In each drawer lock of a medication robot a swinging latch needs something to stop against, and its return spring needs an anchor. One small part should do both. Distances are from the face of the lock's mounting sheet.
- The sheet is 3.04 mm thick with a 5.2 mm hole; an M5 lock nut can be reached behind it.
- The latch is a steel plate that moves parallel to the sheet, between 6.6 and 9.6 mm. Its edge must come to rest 2.5 mm from the hole's axis, with a push of up to 140 N.
- The spring is a coil of 5 mm outside diameter, in 0.5 mm wire, with an eye. It pulls sideways at 8.1 mm and must stay at that height.
- Dry indoor air, with now and then a splash of disinfectant.
- 150 a year.

The latch rests 2.5 mm from the axis, so a 5 mm round pin is the stop. I turn it from 303 stainless, which cuts easily and needs no plating that the latch would knock off.

One end is M5, 11 mm long, with a relief at its root so that the collar seats flat. The collar is 10.5 mm across and spreads the nut's pull over the thin sheet. It is only 4.5 mm high, because the spring's coil comes down to 5.6.

From there the plain pin runs to 12.1 mm, past the latch. A groove 0.8 mm wide and 3.4 mm in diameter, from 7.7 to 8.5 mm, keeps the spring's eye at its height. The latch is 3 mm thick, so it still bears on full diameter at both sides of the groove.

The 140 N act 3.6 mm beyond the collar: about 0.5 N m, or 41 MPa in the 5 mm pin. The weak place is the 3.8 mm relief, 8.1 mm from the push: 1.13 N m would put 210 MPa into it if it stood alone, about where annealed 303 yields. So the nut must keep the collar pressed flat on the sheet, which takes 0.7 kN. Tightened by 1 N m on top of its own drag it gives about 1 kN, or 88 MPa in the relief.

If the part were round all over, nothing would hold it while the lock nut drags its thread round. So the collar has two milled flats 8 mm across on its upper 3 mm, for a spanner; the foot below them, 1.5 mm high, stays round and bears on the sheet with its full width.

The part in CadQuery (millimetres):

```python
"""Hook stop. The groove takes the eye of the spring."""

import cadquery as cq

SHEET = 3.04
CABINET_FRONT = -81
CABINET_REAR = 329
BOX_Y = (CABINET_FRONT + CABINET_REAR) / 2
LOCK_WEB_Y = BOX_Y + 8

HOOK_PIN_COLLAR = LOCK_WEB_Y - BOX_Y - SHEET / 2
HOOK_PIN_CLIP, HOOK_MIDDLE, HOOK_STOP_COLLAR = HOOK_PIN_COLLAR + SHEET + 0.25, HOOK_PIN_COLLAR + 0.1 + SHEET / 2, 4.5
collar = HOOK_STOP_COLLAR
groove = HOOK_MIDDLE - 0.4
groove_d = 3.4
FLATS, FLATS_H = 8, 3  # for a spanner: across, and down from the collar's top

end, r = HOOK_PIN_CLIP + 2.3, groove_d / 2
pin = (
    cq.Workplane("XZ")
    .polyline([(0, -11), (1.9, -11), (2.5, -10.4), (2.5, -1.5), (1.9, -1.5), (1.9, 0), (5.25, 0), (5.25, collar), (2.5, collar),
               (2.5, groove), (r, groove), (r, groove + 0.8), (2.5, groove + 0.8), (2.5, end - 0.3), (2.2, end), (0, end)])
    .close()
    .revolve(360, (0, 0), (0, 1))
)
flats = (
    cq.Workplane("XY", origin=(0, 0, collar))
    .pushPoints([(0, s * (FLATS / 2 + 1)) for s in (1, -1)])
    .rect(12, 2)
    .extrude(-FLATS_H)
)

result = pin.cut(flats)
```
